Patients rest a hand or forearm on a firm, soft support while they exercise. One design has to serve two places on a therapy table.

- Place A: a plate of 114 x 78 mm with rounded corners. No plate edge may be felt.
- Place B: a flat steel base, where the pad lies lengthwise between two posts, 18 mm in diameter and 102 mm apart between centres. That leaves 84 mm.
- At both places it comes off by hand for cleaning, at A also to reach screws beneath, and goes back without tools.
- It carries a resting arm for half an hour, and now and then a patient who leans on it with 600 N.
- Disinfectant must not soak in.
- 300 a year.

Both places together fix the plan. The pad has to cover a 114 × 78 mm plate and still pass between posts 84 mm apart. At 118 × 82 mm it overhangs the plate by 2 mm all round and clears each post by at least 1 mm.

I mould it from polyurethane foam that forms its own closed skin. There is then no cover or seam for disinfectant to soak into.

It is 24 mm thick, and its top edge is rounded to 12 mm, so no ridge presses into the forearm. The plan's corners have a 16 mm radius. The sides lean in by 2° so that the pad leaves its mould. The underside is flat and takes short strips of reclosable fastener with moulded plastic mushroom heads on both halves, which hold at both places and peel off. At A they lie clear of the screws. Woven hook-and-loop tape would soak up disinfectant.

A lean of 600 N comes in through the hand. Spread over the whole flat of the top, about 93 × 57 mm, it is 600 / (93 × 57) = 0.11 MPa. Under the heel of a hand, about 60 × 50 mm, it is 600 / (60 × 50) = 0.2 MPa. The foam's grade is still to be chosen, and must be firm enough not to be pressed flat at 0.2 MPa.

CAD program (CadQuery, mm):

```python
"""Small pad."""

import cadquery as cq

SMALL_PAD = (118, 82, 24)

height = SMALL_PAD[2]
edge = 12

outline = cq.Sketch().rect(*SMALL_PAD[:2]).vertices().fillet(16)

pad = (
    cq.Workplane("XY")
    .placeSketch(outline)
    .extrude(height, taper=2)
    .faces(">Z")
    .edges()
    .fillet(edge)
)

result = pad
```
